- Clamps a braided sleeve onto the plug at the moving end of an air muscle.
- The plug is 8.7 mm across. From the shoulder where its larger body begins, a groove 7 mm across and 5 mm wide is centred at 4 mm, and a thread-bound rubber seal ends at 11.5 mm. Grip and seal are both to be covered.
- The braid is polyester, 0.5 mm thick when pressed flat, and must slide on loosely before clamping.
- The muscle pulls with up to 211 N, about 200 times a session.
- The next muscle's centre is 22 mm away.
- Make 120 a year.

A plain tube, squeezed in place, grips the braid all round without screws. It is 11.5 mm long, to reach from the plug's shoulder to the end of the seal. As turned it has a 10.4 mm bore, 0.7 mm more than plug and braid together, so it slides on. The outside is 12 mm, which leaves a 0.8 mm wall that closes easily.

Crimped, the bore comes down to 9.7 mm and the outside to 11.4. A bead rolled 4 mm from the shoulder closes further, to 8 mm inside, and presses the braid into the groove. The plug's lands are 8.7 mm, so the braid is held by shape as well as friction.

The mouth has a 0.3 mm lead inside, where the braid leaves it. The wall must flow into the bead without splitting, so the 6061-T4 bar is annealed after turning and left bare.

The model, in FreeCAD:

```python
"""Ferrule."""

import math
import FreeCAD as App
import Part
from FreeCAD import Vector

EDGE = 0.3
LEAD = 0.5
BRAID_WALL = 0.5
PLUG_D = 8.7
GROOVE_D = 7
GROOVE_AT = 7.5
OPEN_D, CRIMP_D, BEAD_D, CRIMP_L = 10.4, PLUG_D + 2 * BRAID_WALL, GROOVE_D + 2 * BRAID_WALL, 11.5
BEAD_INSIDE, BEAD_OUTSIDE = (3.4, 4.4), (2.4, 3.8)                        # its width at crest and foot
COLLAR_LEAD = 0.3
FERRULE_D = 12


def turned(profile, angle=360):
    """A piece about Z from its half section (radius, z)."""
    points = [Vector(r, 0, z) for r, z in profile]
    face = Part.Face(Part.makePolygon(points + points[:1]))
    return face.revolve(Vector(0, 0, 0), Vector(0, 0, 1), angle)


def bead(widths, diameter, crest):
    """The bead of a crimp: (radius, distance from the mouth)."""
    return [(diameter / 2, GROOVE_AT - widths[1] / 2), (crest / 2, GROOVE_AT - widths[0] / 2), (crest / 2, GROOVE_AT + widths[0] / 2), (diameter / 2, GROOVE_AT + widths[1] / 2)]


def shrunk(outside, bore):
    """The outside of a sleeve once its bore is closed to that diameter."""
    return round(math.sqrt(outside**2 - OPEN_D**2 + bore**2), 1)


def crimp(outside, crimped):
    """The half section of a crimp's sleeve: along its bore to the mouth at Z = 0, and back along its outside."""
    bore, sleeve = (CRIMP_D, shrunk(outside, CRIMP_D)) if crimped else (OPEN_D, outside)
    r, R, end = bore / 2, sleeve / 2, CRIMP_L - LEAD
    inside, beside = (bead(BEAD_INSIDE, bore, BEAD_D), bead(BEAD_OUTSIDE, sleeve, shrunk(outside, BEAD_D))) if crimped else ([], [])
    return [(r, end), *reversed(inside), (r, COLLAR_LEAD), (r + COLLAR_LEAD, 0), (R - COLLAR_LEAD, 0), (R, COLLAR_LEAD), *beside, (R, end)]


crimped = True

section = crimp(FERRULE_D, crimped)

result = turned([(section[0][0], CRIMP_L), *section[1:-1], (section[-1][0], CRIMP_L - EDGE), (section[-1][0] - EDGE, CRIMP_L)])
Part.show(result)
```
